- Carries a turbomolecular pump's working parts and leads its gas out; 4,000 a year, 1.6 kg at most.
- Axis vertical, z from the base, y to the back.
- Top, z 92: envelope spigot 82 x 3; M5 screws from below at x ±30.9, y ±36.8.
- From above: drag stators, 78 across, on z 51, with vent air led round them; motor, 32 across, on z 40.
- From below: oil cartridge, spigot 36, flange 59; nut M32 x 1; bearing support, 30 across, against z 32; shaft neck 6.6, its shoulder caught at z 36.8; feet, M5 at x ±30, y ±22.
- Sides: exhaust connector M22 x 1 at z 25, either side; cooling block, M5 at y 16, z 9 and y −16, z 41.
- Back: G1/8 vent (x 17, z 78) and purge (x −8, z 39, to under the motor).
- Front: controller on y −25, M3 at x ±43.5, z 6 and 87; feedthrough, 18 across, on y −33, z 35; beside it the harness's tie mount, M3 at x −23.5, z 40.
- Vacuum inside; 16 W to shed, no fan.

Bearing, motor and drag stators must share one axis, so one block carries them all, milled and bored from 6061-T6. It keeps over 300 cm³ of metal. In steel that is more than 300 × 7.9 g = 2.4 kg, against 1.6 allowed.

Four slots a side, 6 mm wide and 5 deep, add cooling surface. At the sides they leave 5 mm of wall to the 80 mm gallery, which spreads the vent air round the drag stators.

Exhaust gas falls past the motor into four 6 mm ducts, two to each side port. The ports are alike, so the connector fits either side and a plug closes the other.

A 1.5 mm web with a 7 mm hole parts the motor from the oily bearing. The shaft's shoulder lands on it in a knock.

At the front, a nose 5.5 mm thick reaches out for two envelope screws. Below it the body steps back for the feedthrough and wiring.

The model, in CadQuery:

```python
"""Body."""

from math import atan, cos, degrees, hypot, radians, sin, tan
import cadquery as cq

ACROSS = 100
ROUND_D = 112
BODY_H = 92
STACK_D = 78
SPIGOT_D = 82
SPIGOT_H = 3
TIE_R = 48
TIE_ANGLE = 50
TIE_WAY = 9.5
DRAG_Z = -37
DRAG_FLANGE = 2
GALLERY_D = 80
GALLERY_H = 20
LEAD_IN = 0.5
BEARING = (5, 13, 4)
BEARING_Z = 28
SUPPORT_D = 30
SUPPORT_H = 6
SUPPORT_GAP = 0.2
RIM_ID = 26
SUPPORT_Z = BEARING_Z + BEARING[2] - SUPPORT_H
DAMPER_D = 22
RETAINER_D = 32
FINE_PITCH = 1
MOTOR_D = 32
MOTOR_Z = 40
GLUE = 0.05
WELL_D, WELL_Z, WEB_D, WEB_T = 28, 36.8, 7, 1.5
CAP_D = 59
CAP_T = 4
CAP_Z = 2.5
CAP_PCD = 50
CUP_D = 36
CUP_FLOOR = 8
CUP_LIP = 0.8
FELT_T = 3
WICK_T = 1
CUP_TOP = CUP_FLOOR + 3 * FELT_T + WICK_T + CUP_LIP
FIN_SLOTS, FIN_W, FIN_DEEP, FIN_ROOT_R = [(52 + 10.5 * k, -20.5 if k < 3 else -11.5) for k in range(4)], 6, 5, 46.5  # height, front end
FIN_STARTS, FIN_END, FIN_CUTTER = (12, 12, 100, 100), 168, 50  # angles round the back, where the upper slots leave a boss for the vent
SHOULDER_Y, NOSE_W, NOSE_Y, NOSE_R = -25, 76, -47.5, 14
NOSE_Z = FIN_SLOTS[-1][0] + FIN_W / 2
BULGE_R, BULGE_BLEND, SEAT_Y, SEAT_H = 43, 10.5, -33, 48  # behind the controller
FLOOR_Z = BODY_H + DRAG_Z - 2 * DRAG_FLANGE
PORT_Z, PORT_THREAD, PORT_L, PORT_DEEP, PASSAGE_D, PASSAGE_X = 25, 22, 9, 13, 12, 19
COOLER_OFFSET = 16
COOLER_SINK = 0.4
TAP, FOOT_TAP, LEAD_TAP = 8, 9.5, 7.5  # depths of the body's threads
DUCT_D, DUCTS = 6, [(x, y) for x in (-20.5, 20.5) for y in (-3.7, 3.7)]
FEET = [(x, y) for x in (-30, 30) for y in (-22, 22)]
G18_D = 9.728
G18_L = 8
G18_DEEP = 17
G18_MOUTH = 10
VENT_AT = (17, 78)
PURGE_AT = (-8, 39)
BLEED_D = 4
BLEED_END = 8
LEAD_D = 18
LEAD_Z = 35
LEAD_SCREWS = 28
LEAD_DEEP, WAY_D, WAY_Z, WAY_END = 15, 8, 38, 12  # the chamber behind the feedthrough takes the slack of the motor's leads, which come in through the way
MOUNT_AT = (-23.5, 40)
SQUEEZE, GLAND = 0.75, 1.3  # depth and width of an O-ring's rebate, in cords
BOX_Z = 46.5
EAR_X = 43.5
EAR_Y = 40.5


def polar(r, angle):
    return r * cos(radians(angle)), r * sin(radians(angle))


TIES = [polar(TIE_R, angle) for angle in (TIE_ANGLE, 180 - TIE_ANGLE, 180 + TIE_ANGLE, -TIE_ANGLE)]
CAP_SCREWS = [polar(CAP_PCD / 2, 45 + 90 * k) for k in range(4)]
EARS = [(x, y) for x in (-EAR_X, EAR_X) for y in (-EAR_Y, EAR_Y)]


def turned(*profiles):
    """A solid of revolution about Z through (radius, z) points."""
    points = [q for profile in profiles for q in profile]
    return cq.Workplane("XZ").polyline(points).close().revolve(360, (0, 0, 0), (0, 1, 0)).val()


def drilled(d, depth, tap=0, tap_depth=0):
    """A blind hole down from z = 0, with the drill's point and its thread."""
    thread = [(tap / 2, 0), (tap / 2, -tap_depth), (d / 2, -tap_depth)] if tap else [(d / 2, 0)]
    return turned([(0, 0)], thread, [(d / 2, -depth), (0, -depth - d / 2 * tan(radians(31)))])


def rebate(d, cord):
    """The seat of an O-ring round a spigot of diameter d: its diameter and depth."""
    return d + 2 * GLAND * cord, SQUEEZE * cord


BASE = cq.Plane((0, 0, 0), (1, 0, 0), (0, 0, -1))
TOP = cq.Plane((0, 0, BODY_H), (1, 0, 0), (0, 0, 1))
LEFT = cq.Plane((-ACROSS / 2, 0, PORT_Z), (0, -1, 0), (-1, 0, 0))
RIGHT = cq.Plane((ACROSS / 2, 0, PORT_Z), (0, 1, 0), (1, 0, 0))
BACK = cq.Plane((0, ACROSS / 2, 0), (1, 0, 0), (0, 1, 0))
SHOULDER = cq.Plane((0, SHOULDER_Y, BOX_Z), (1, 0, 0), (0, -1, 0))
SEAT = cq.Plane((0, SEAT_Y, LEAD_Z), (1, 0, 0), (0, -1, 0))
SIDES = [(face, [(-side * s * COOLER_OFFSET, s * COOLER_OFFSET) for s in (-1, 1)]) for face, side in ((LEFT, -1), (RIGHT, 1))]  # with the holes for a cooling block
VENT, PURGE = [(x, -z) for x, z in (VENT_AT, PURGE_AT)]
WAY, TIE_MOUNT = (0, WAY_Z - LEAD_Z), (MOUNT_AT[0], MOUNT_AT[1] - LEAD_Z)
SEAT_TAPS = [(-LEAD_SCREWS / 2, 0), (LEAD_SCREWS / 2, 0), TIE_MOUNT]
SUPPORT_TOP = SUPPORT_Z + SUPPORT_H
BASE_BORES = [(CAP_D + 1, CAP_Z + CAP_T), (rebate(CUP_D, 2)[0], CAP_Z + CAP_T + rebate(CUP_D, 2)[1]), (CUP_D, CUP_TOP + 0.5),
              (RETAINER_D, SUPPORT_Z - 0.6), (RETAINER_D - FINE_PITCH, SUPPORT_Z + 1), (SUPPORT_D, SUPPORT_TOP), (RIM_ID, SUPPORT_TOP + SUPPORT_GAP),
              (DAMPER_D, WELL_Z - WEB_T), (WEB_D, WELL_Z)]
TOP_BORES = [rebate(SPIGOT_D, 2), (SPIGOT_D, SPIGOT_H + 0.5), (GALLERY_D, GALLERY_H), (STACK_D, BODY_H - FLOOR_Z), (MOTOR_D + GLUE, BODY_H - MOTOR_Z),
             (WELL_D, BODY_H - WELL_Z)]
PORT_BORES = [rebate(PORT_THREAD, 2), (PORT_THREAD + 0.4, 2.5), (PORT_THREAD, PORT_L + 2), (PORT_THREAD - FINE_PITCH, PORT_DEEP), (PASSAGE_D, ACROSS / 2 - PASSAGE_X)]
G18_BORES = [rebate(G18_MOUTH, 1.5), (G18_MOUTH, 2.2), (G18_D, G18_L + 2), (8.8, G18_DEEP)]
LEAD_BORES = [rebate(LEAD_D, 1.5), (LEAD_D, LEAD_DEEP)]


def stepped(bores):
    """Flat-bottomed bores in line, down from z = 0, as (diameter, depth)."""
    tops = [0] + [depth for _, depth in bores]
    return turned([(0, 0)], *[[(d / 2, -top), (d / 2, -depth)] for (d, depth), top in zip(bores, tops)], [(0, -tops[-1])])


def lead_in(d, depth):
    """The chamfer that eases an O-ring or a lead into a bore."""
    return turned([(0, -depth), (d / 2 + LEAD_IN, -depth), (d / 2, -depth - LEAD_IN), (0, -depth - LEAD_IN)])


def placed(tool, plane, points=((0, 0),)):
    """Copies of a tool at points on a plane."""
    return cq.Workplane(plane).pushPoints(points).eachpoint(lambda loc: tool.moved(loc), True)


def blank(height):
    """Round stock with flats at the sides, the back and the shoulders."""
    flats = cq.Workplane(origin=(0, SHOULDER_Y, 0)).box(ACROSS, ACROSS / 2 - SHOULDER_Y, height, centered=(True, False, False))
    return cq.Workplane().circle(ROUND_D / 2).extrude(height).intersect(flats)


def fin_arc(z, start):
    """The sweep of the slot cutter round the back."""
    r, outer = FIN_ROOT_R + FIN_CUTTER / 2, FIN_ROOT_R + FIN_CUTTER
    middle = (start + FIN_END) / 2
    tip_r, tip = hypot(r, FIN_CUTTER / 2), degrees(atan(FIN_CUTTER / 2 / r))
    return (
        cq.Workplane(origin=(0, 0, z - FIN_W / 2))
        .moveTo(*polar(FIN_ROOT_R, start))
        .threePointArc(polar(FIN_ROOT_R, middle), polar(FIN_ROOT_R, FIN_END))
        .threePointArc(polar(tip_r, FIN_END + tip), polar(outer, FIN_END))
        .threePointArc(polar(outer, middle), polar(outer, start))
        .threePointArc(polar(tip_r, start - tip), polar(FIN_ROOT_R, start))
        .close()
        .extrude(FIN_W)
    )


nose = (
    cq.Workplane()
    .rect(NOSE_W, -2 * NOSE_Y)
    .extrude(BODY_H - NOSE_Z)
    .edges("|Z")
    .fillet(NOSE_R)
    .union(blank(BODY_H - NOSE_Z))
    .translate((0, 0, NOSE_Z))
)
body = (
    blank(NOSE_Z)
    .union(cq.Workplane().circle(BULGE_R).extrude(NOSE_Z))
    .edges("|Z")
    .filter(lambda e: abs(e.Center().y - SHOULDER_Y) < 0.01 and abs(e.Center().x) < BULGE_R)
    .fillet(BULGE_BLEND)
    .union(nose)
)
for s in (-1, 1):  # shoulders for the controller
    body = body.cut(
        cq.Workplane(origin=(s * (NOSE_W + ACROSS) / 2, SHOULDER_Y - BULGE_R, 0))
        .box(ACROSS, BULGE_R, BODY_H, centered=(True, False, False))
    )
# seat of the feedthrough
body = body.cut(
    cq.Workplane(origin=(0, SEAT_Y - BULGE_R, 0)).box(ACROSS, BULGE_R, SEAT_H, centered=(True, False, False))
)

for (z, end), start in zip(FIN_SLOTS, FIN_STARTS):  # cooling slots
    for x in (ACROSS / 2, FIN_DEEP - ACROSS / 2):
        body = body.cut(
            cq.Workplane("YZ", origin=(x, 0, 0))
            .center(end + ACROSS / 2, z)
            .slot2D(ACROSS, FIN_W)
            .extrude(-FIN_DEEP)
        )
    body = body.cut(fin_arc(z, start))

body = (
    body.cut(placed(stepped(BASE_BORES), BASE))
    .cut(placed(lead_in(DAMPER_D, SUPPORT_TOP + SUPPORT_GAP), BASE))
    .cut(placed(drilled(4.2, FOOT_TAP + 2.5, 5, FOOT_TAP), BASE, FEET))
    .cut(placed(drilled(3.3, TAP + 2, 4, TAP), BASE, [(x, y, -CAP_Z - CAP_T) for x, y in CAP_SCREWS]))
    .cut(cq.Workplane().pushPoints([(x, y) for x, y in TIES if y > 0]).circle(TIE_WAY / 2).extrude(NOSE_Z))
)

body = (
    body.cut(placed(stepped(TOP_BORES), TOP))
    .cut(placed(lead_in(STACK_D, GALLERY_H), TOP))
    .cut(placed(stepped([(5.5, BODY_H - NOSE_Z)]), TOP, TIES))
    .cut(placed(drilled(DUCT_D, BODY_H - PORT_Z), TOP, DUCTS))  # from the drag stage down to the side ports
)

sink = turned([(0, 0), (5 / 2 + COOLER_SINK, 0), (5 / 2, -COOLER_SINK), (0, -COOLER_SINK)])
for face, holes in SIDES:
    body = (
        body.cut(placed(stepped(PORT_BORES), face))
        .cut(placed(drilled(4.2, TAP + 2, 5, TAP), face, holes))
        .cut(placed(sink, face, holes))
    )

body = (
    body.cut(placed(stepped(G18_BORES), BACK, [VENT, PURGE]))  # the vent opens into the gallery
    .cut(placed(drilled(BLEED_D, ACROSS / 2 - BLEED_END), BACK, [PURGE]))  # into the well under the motor
)

body = (
    body.cut(placed(stepped(LEAD_BORES), SEAT))
    .cut(placed(stepped([(WAY_D, -SEAT_Y - WAY_END)]), SEAT, [WAY]))
    .cut(placed(lead_in(WAY_D, LEAD_DEEP), SEAT, [WAY]))
    .cut(placed(drilled(2.5, LEAD_TAP + 1.5, 3, LEAD_TAP), SEAT, SEAT_TAPS))
    .cut(placed(drilled(2.5, TAP + 1.5, 3, TAP), SHOULDER, EARS))
)

result = body
```
